An underwater gearbox has a round opening of 101 mm bore in a flat face 116 mm wide, with M4 threads at the corners of a 94 mm square. This part closes it against sea water at 3.0 MPa and carries the output shaft on the bore's axis. The shaft has a 17.5 mm land for a seal, a 28 x 7 mm bearing lying 1 to 8 mm inside the face, and a flange that starts 9 mm outside it. It swings through 180 degrees. A 5 mm pin in the gear, at 38 mm radius and ending 10 mm inside the face, must be stopped at -86 and +94 degrees from the box's own aft direction, turning from aft toward down. That direction runs along a side of the screws' square, and rises 4 degrees from the vehicle's. The bearing sees about 180 N. We need 24 a year.

Pressure presses the cover onto the box with 3.0 x 8,010 mm² = 24 kN, so four M4 screws suffice: they only hold it on deck. The plate itself must not bend.

I turn it from 6061-T6, then mill the 108 mm square flange. The flange is 7 mm thick, which leaves 2 mm to the shaft's flange. A 100.9 mm spigot carries on inward, so the disc is 15 mm thick in all. A solid disc would bear about 43 MPa; the hole doubles that to about 85, against a yield near 275.

The spigot has an O-ring groove, and the 17.7 mm shaft bore has another, outside the bearing. The 28 mm bearing seat is bored in the same chucking as the spigot, so shaft and box share one axis. Two 5 mm reamed holes, 8 mm deep at 38 mm radius, take stop pins. They stand 195 degrees apart: 180 of travel plus the pins' own width.

CAD program (build123d, mm):

```python
"""Gearbox cover. Round the output shaft, which runs along z. The box's face is at z = 77 and +z runs into the box; x is the box's aft direction and y is down."""

import math
from collections import namedtuple
from build123d import *

def sin(a):
    return math.sin(math.radians(a))


def cos(a):
    return math.cos(math.radians(a))


CLEAR = {3: 3.4, 4: 4.5, 5: 5.5, 6: 6.6}
SIDES = (-1, 1)  # either side of the shaft, or either end of the travel
TILT_LEAN = 4
CAMERA_DOWN = 40
BOX_HALF = 58
BOX_Y = (77, 121)
BOX_ROOM = 101
BOX_R = 8
COVER_Y = 70
COVER_SPIGOT_Y = 85
COVER_SCREW = 47
OUT_LAND = 17.5
TILT_RANGE, STOP_D, STOP_LONG, STOP_R, STOP_ANGLE = (CAMERA_DOWN - 90, CAMERA_DOWN + 90), 5, 14, 38, 90
BASE = (Align.CENTER, Align.CENTER, Align.MIN)
Drilling = namedtuple("Drilling", "at along d depth tap thread sink ream", defaults=(0, 0, 0, False))


def polar(r, angle, z=0):
    return Vector(r * cos(angle), r * sin(angle), z)


def drill(holes):
    for hole in holes:
        with Locations(Plane(Vector(hole.at), z_dir=hole.along)):
            Cylinder(hole.d / 2, hole.depth, align=BASE, mode=Mode.SUBTRACT)
            if hole.tap:
                Cylinder(hole.tap / 2, hole.thread, align=BASE, mode=Mode.SUBTRACT)
            if hole.sink:
                Cone(hole.sink / 2, 1, hole.sink / 2 - 1, align=BASE, mode=Mode.SUBTRACT)


def turn(outline, mode=Mode.ADD):
    """Revolves an outline of (diameter, z) about z; a third number chamfers that corner, or rounds it if negative."""
    with BuildSketch(Plane.XZ, mode=Mode.PRIVATE) as section:
        with BuildLine():
            Polyline(*[(p[0] / 2, p[1]) for p in outline], close=True)
        make_face()
        for d, z, size in (p for p in outline if len(p) == 3):
            corner = section.vertices().sort_by_distance((d / 2, z, 0))[0]
            chamfer(corner, size) if size > 0 else fillet(corner, -size)
    revolve(section.sketch, Axis.Z, mode=mode)


def groove(d, root, z, width):
    """The corners of a groove about z, for an outline that runs toward +z; a negative width for one that runs back."""
    return [(d, z - width / 2), (root, z - width / 2), (root, z + width / 2), (d, z + width / 2)]


DOWN, UP = (0, 0, -1), (0, 0, 1)
COVER_SCREWS = [(x * COVER_SCREW, z * COVER_SCREW) for x in SIDES for z in SIDES]
OUT_SEAT = 28
SEAT_W = 7
COVER_HOLES = [Drilling((x, y, COVER_Y), UP, CLEAR[4], BOX_Y[0] - COVER_Y) for x, y in COVER_SCREWS]
COVER_RING_Y, LAND_RING_Y, LAND_BORE = BOX_Y[0] + 4, COVER_Y + 3.5, OUT_LAND + 0.2
COVER_SEAT_Y = COVER_SPIGOT_Y - SEAT_W
CAMERA_TURN, STOP_APART = -90 - CAMERA_DOWN, 2 * math.degrees(math.asin(STOP_D / 2 / STOP_R))


def stop_hole(angle, z, along):
    return Drilling(polar(STOP_R, angle, z), along, STOP_D - 0.02, STOP_LONG / 2 + 1, ream=True)


COVER_STOPS = [stop_hole(STOP_ANGLE + CAMERA_TURN + TILT_LEAN + end + side * STOP_APART, COVER_SPIGOT_Y, DOWN) for end, side in zip(TILT_RANGE, SIDES)]

spigot = BOX_ROOM - 0.1
with BuildPart() as cover:
    with BuildSketch(Plane.XY.offset(COVER_Y)):
        RectangleRounded(2 * BOX_HALF - 8, 2 * BOX_HALF - 8, BOX_R - 1)
        Circle(BOX_ROOM / 4, mode=Mode.SUBTRACT)
    extrude(amount=BOX_Y[0] - COVER_Y)
    turn([(LAND_BORE, COVER_Y, 0.5), (spigot, COVER_Y), *groove(spigot, BOX_ROOM - 3.2, COVER_RING_Y, 2.65), (spigot, COVER_SPIGOT_Y, 0.6), (OUT_SEAT, COVER_SPIGOT_Y, 0.3), (OUT_SEAT, COVER_SEAT_Y),
          (OUT_SEAT - 3, COVER_SEAT_Y), (OUT_SEAT - 3, COVER_SEAT_Y - 1), (LAND_BORE, COVER_SEAT_Y - 1), *groove(LAND_BORE, OUT_LAND + 3.4, LAND_RING_Y, -2.65)])
    drill(COVER_HOLES + COVER_STOPS)

result = cover.part
```
